The chest of a maid-shaped waiter robot is a painted cover; a steel mast inside takes all loads from the arms. Heights are from the floor, other sizes from the figure's axis, y rearward, in mm.

- It hangs from a neck plate, top at 1,180, with M5 threads at (±52, 12) and (0, 62). The head stands on the chest's own top, at 1,183, and is held by the same screws. Eye cables pass at (0, 15), plug included in 26 mm.
- An arm tube, 40 across, leaves on each side at y = -17.5, height 1,126, and begins to bend forward just there.
- Below, a round waist of 189 radius ends at 970. The torso moves 2 against it under load and must never touch it.
- A cable box on the mast's back, 56 high, at 1,060, is reached from behind. So are the arms' bolts, at x = ±54, height 1,126, and their clamp screws, at x = ±85.5, height 1,096.5. A separate cover closes the way.
- The tray starts at y = -290. The arms' sleeves run down outside x = ±250. At the top of each arm a round nylon shoulder cover, fixed to the arm, follows the chest's side 1.5 mm off it.

Indoors, changing humidity, 200 a year.

A closed, rounded body that carries no more than the head, 200 times a year, suits rotational moulding. PA6, 3 mm thick, comes out as one seamless skin to paint; the openings are routed and the holes drilled in a jig.

The body is an oval loft, 450 wide and reaching from y = -254 to 236. It keeps 36 mm from the tray and 25 from the arms' sleeves. The shoulder covers, 1.5 mm off, are too close: from dry to room humidity nylon grows about 0.7 %, which is 1.6 mm on the 222 from the axis to the chest's side, and 0.5 on the 66 from the arm's axis to the cover's face. They would touch and rub off paint, so the covers' designer is asked to set their faces back by 2.5 mm, to 4 mm off the chest. After 2.1 mm of growth, 1.9 is left for the spread of the mouldings. The chest keeps its shape: the covers follow its side, so a narrower chest would gain nothing.

It runs down to 955, so it laps the waist by 15 mm and hides the gap. The bottom opening has a radius of 195. That leaves 6 mm all round, enough for the 2 mm of movement and for nylon's swelling.

Each arm hole is 50 mm, because the tube is already starting to bend where it passes the wall. The back opening, 200 x 146, gives a hand room at the cable box and a key a straight way to the arms' screws; two 4 mm holes above and below it take inserts for the cover's screws. The top has three 6.6 mm holes, with play to align it, and the 26 mm cable hole.

CAD program (build123d, mm):

```python
"""Torso."""

from functools import cache
from build123d import *

SIDES = (1, -1)  # the robot's left, then its right
CLEAR = {3: 3.4, 4: 4.5, 5: 5.5, 6: 6.6, 8: 9}  # ISO 273 clearance holes
WALL = 3
BAND_R = 189
TORSO_Z = 955
WAIST_PLAY = 6
TORSO = [(TORSO_Z, 198, -198, 198), (980, 201, -205, 203), (1005, 206, -218, 210), (1032, 213, -237, 221), (1060, 220, -250, 231), (1088, 225, -254, 236),
         (1116, 225, -247, 229), (1141, 217, -226, 209), (1160, 196, -194, 181), (1172, 168, -162, 154), (1179, 137, -131, 127), (1183, 105, -102, 102)]
NECK_Z = TORSO[-1][0]
BACK_HATCH = (236, 192, 1060)  # width, height, middle
BACK_OPENING = (200, 146, 1064)
OPENING_R = 14
HATCH_SCREW_INSET = 10
INSERT_D = 4
NECK_SCREWS = [(52, 12), (-52, 12), (0, 62)]
NECK_HOLE_D = 26
ARM_X = 290
SHOULDER_Y = -17.5
SHOULDER_Z = 1126
ARM_HOLE_D = 50
LOOM_Y = 15


def at(point, z_dir=(0, 0, 1), x_dir=None):
    return Plane(origin=point, x_dir=x_dir, z_dir=z_dir).location


def on_surface(solid, inside, way):
    """The place where a line from a point inside leaves the solid; z points outward."""
    point, normal = max(solid.find_intersection_points(Axis(inside, way)), key=lambda hit: hit[0].dot(Vector(way)))
    return at(point, normal)


def hatch_screws(solid, hatch):
    _, height, z = hatch
    return [on_surface(solid, (0, 0, z + s * (height / 2 - HATCH_SCREW_INSET)), (0, 1, 0)) for s in SIDES]


@cache
def bust_body(grow=0):
    with BuildPart() as body:
        for i, (z, half, front, back) in enumerate(TORSO):
            below, above = TORSO[max(i - 1, 0)], TORSO[min(i + 1, len(TORSO) - 1)]
            narrowing = (below[1] - above[1]) / 2 + (below[3] - below[2] - above[3] + above[2]) / 4
            normal = Vector(above[0] - below[0], narrowing).normalized()
            rise = 0 if i == 0 else grow if i == len(TORSO) - 1 else grow * normal.Y
            with BuildSketch(Plane.XY.offset(z + rise)):
                with Locations((0, (front + back) / 2)):
                    Ellipse((back - front) / 2 + grow * normal.X, half + grow * normal.X, rotation=-90)
        loft()
    return body.part


@cache
def torso_body(grow=0):
    with BuildPart() as body:
        add(bust_body(grow))
        if grow:
            split(bisect_by=Plane.XY.offset(TORSO_Z - grow))
    return body.part


def window(width, height, z, radius=OPENING_R):
    """A rounded rectangle, seen from behind."""
    with BuildSketch(Plane.XZ) as outline:
        with Locations((0, z)):
            RectangleRounded(width, height, radius)
    return outline.sketch


def torso_holes():
    return [(ARM_HOLE_D, 22, [at((s * (TORSO[6][1] - 5), SHOULDER_Y, SHOULDER_Z), (s, 0, 0)) for s in SIDES]),
            (INSERT_D, 6, hatch_screws(bust_body(), BACK_HATCH)),
            (NECK_HOLE_D, 6, [Pos(0, LOOM_Y, NECK_Z)]),
            (CLEAR[6], 6, [Pos(x, y, NECK_Z) for x, y in NECK_SCREWS])]


def drills(holes):
    return [place * Solid.make_cylinder(d / 2, 2 * depth, Plane.XY.offset(-depth)) for d, depth, places in holes for place in places]


with BuildPart() as torso:
    add(torso_body())
    add(torso_body(-WALL), mode=Mode.SUBTRACT)
    with Locations((0, 0, TORSO_Z)):
        Cylinder(BAND_R + WAIST_PLAY, 4 * WALL, mode=Mode.SUBTRACT)
    extrude(window(*BACK_OPENING), amount=ARM_X, dir=(0, 1, 0), mode=Mode.SUBTRACT)
    add(drills(torso_holes()), mode=Mode.SUBTRACT)

result = torso.part
```
